The detachable outer wing panel of a 4 m drone has two upright spar members, one ahead of the joint socket and one behind it. This is the front one.

Distances in mm from the panel's inner end.

- The socket is a square tube, 25.4 across and 199.5 long. The member is glued to its front face.
- Upper and lower skin: about 28 apart inside at the inner end and 14 at 1,207, glued to its edges.
- A wing-tip fitting starts at 1,208.
- Nose ribs butt against it from ahead, at the inner end and at about 210, 550 and 890. Foam fills the cells between them.
- Bending at 4 g: 50 N m for this member where the socket ends, falling to nothing at the tip.
- 40 a year. Glue must hold in damp heat.

Bending decides, and the worst place is the socket's end, where this member first works without the tube. The skins leave it about 26 mm of height there. At 2 mm thick the section modulus is 2 × 26² / 6 = 225 mm³, so 50 N m gives about 220 MPa. That calls for a strong alloy: 7075-T6 yields near 480 MPa. A common 6061 sheet would be left with almost no reserve.

The web uses the full height between the skins, since strength grows with its square. It tapers from 28 to 14 mm along its 1,207 mm, as the wing does. Bending falls faster than the section, so the thickness can stay the same.

There are no holes. Ribs are glued to its front face, and foam and skins keep the thin plate from buckling.

A flat tapered strip is a plain laser job. It is anodised to give the adhesive a lasting hold.

The part in CadQuery (millimetres):

```python
"""Front web, drawn flat: X runs outboard from the aircraft's centreline, with the panel's inner end at 750.5; Y is the height above the propeller's axis, Z the thickness."""

import math
import cadquery as cq

BOND = 0.1  # epoxy line between each skin and the web's edge
WING = [(68, 548, 294), (750, 585, 223), (1972, 615, 140)]
WING_Z = 59
SKIN_T = 0.8
HINGE_AT = 80
PANEL_GAP = 0.5
FOIL_X = (0, 0.5, 1.25, 2.5, 5, 10, 20, 30, 40, 50, 60, 70, 80)  # per cent of the chord
FOIL = {1: (0, 1.5, 2.4, 3.5, 5.0, 7.0, 9.1, 9.8, 9.5, 8.6, 7.1, 5.3, 3.2), -1: (0, 1.3, 2.0, 2.7, 3.4, 3.95, 4.2, 4.2, 4.1, 3.9, 3.55, 3.1, 2.6)}
SPAR_X = 645
SPAR = 25.4
WEB_T = 2
WEB_END = 1958


def bisect(xs, x):
    """How many of the rising values xs lie at or below x."""
    return sum(v <= x for v in xs)


def blend(table, x):
    """The row of a table at x, on curves that pass through its rows and never overshoot them."""
    xs = [r[0] for r in table]
    k = min(max(bisect(xs, x) - 1, 0), len(xs) - 2)
    rate = lambda i: [(b - a) / (xs[i + 1] - xs[i]) for a, b in zip(table[i], table[i + 1])]
    slope = lambda i: [2 * p * q / (p + q) if p * q > 0 else 0 for p, q in zip(rate(max(i - 1, 0)), rate(min(i, len(xs) - 2)))]
    h = xs[k + 1] - xs[k]
    t = (x - xs[k]) / h
    return [(1 + 2 * t) * (1 - t) ** 2 * a + t * (1 - t) ** 2 * h * p + t * t * (3 - 2 * t) * b + t * t * (t - 1) * h * q
            for a, b, p, q in zip(table[k], table[k + 1], slope(k), slope(k + 1))]


def shifted(points, by):
    """A curve moved to its left by a wall's thickness."""
    out = []
    for k, (u, v) in enumerate(points):
        (a, b), (c, d) = points[max(k - 1, 0)], points[min(k + 1, len(points) - 1)]
        step = by / math.hypot(c - a, d - b)
        out.append((u - (d - b) * step, v + (c - a) * step))
    return out


def chord(y):
    """Leading edge and chord at a station."""
    (y0, *a), (y1, *b) = WING[:2] if abs(y) <= WING[1][0] else WING[1:]
    return [p + (q - p) * (abs(y) - y0) / (y1 - y0) for p, q in zip(a, b)]


def foil(y, face, inset=0):
    """The upper (1) or lower (-1) surface at a station as (x, z) points from the nose to the hinge."""
    nose, c = chord(y)
    table = [(math.sqrt(x), z) for x, z in zip(FOIL_X, FOIL[face])]
    fine = shifted([(nose + c * u * u / 100, c * blend(table, u)[1] / 100) for u in (table[-1][0] * k / 160 for k in range(161))], -inset)
    points = [(nose + inset, 0), *fine[8:-1:8], (nose + c * HINGE_AT / 100 - inset, fine[-1][1] + 0.1 * inset)]
    return [(x, WING_Z + face * z) for x, z in points]


def wing_height(y, x, face, inset):
    points = foil(y, face, inset)
    k = bisect([p[0] for p in points], x)
    (a, b), (c, d) = points[k - 1:k + 1]
    return b + (d - b) * (x - a) / (c - a)


PANELS = {"inner": (WING[0][0], WING[1][0]), "outer": (WING[1][0] + PANEL_GAP, WING[2][0])}


def spar_blank(stations, x_at, t):
    """A web that stands between the skins at x_at(y), as (y, z) points."""
    top = [(y, min(wing_height(y, x_at(y) + dx, 1, SKIN_T + BOND) for dx in (0, t))) for y in stations]
    low = [(y, max(wing_height(y, x_at(y) + dx, -1, SKIN_T + BOND) for dx in (0, t))) for y in stations]
    return low + top[::-1]


WEB_X = (SPAR_X - SPAR / 2 - WEB_T, SPAR_X + SPAR / 2)
k = 0

y0 = PANELS["outer"][0]
blank = spar_blank([y0 + (WEB_END - y0) * n / 4 for n in range(5)], lambda y: WEB_X[k], WEB_T)

result = cq.Workplane("XY").polyline(blank).close().extrude(WEB_T)
```
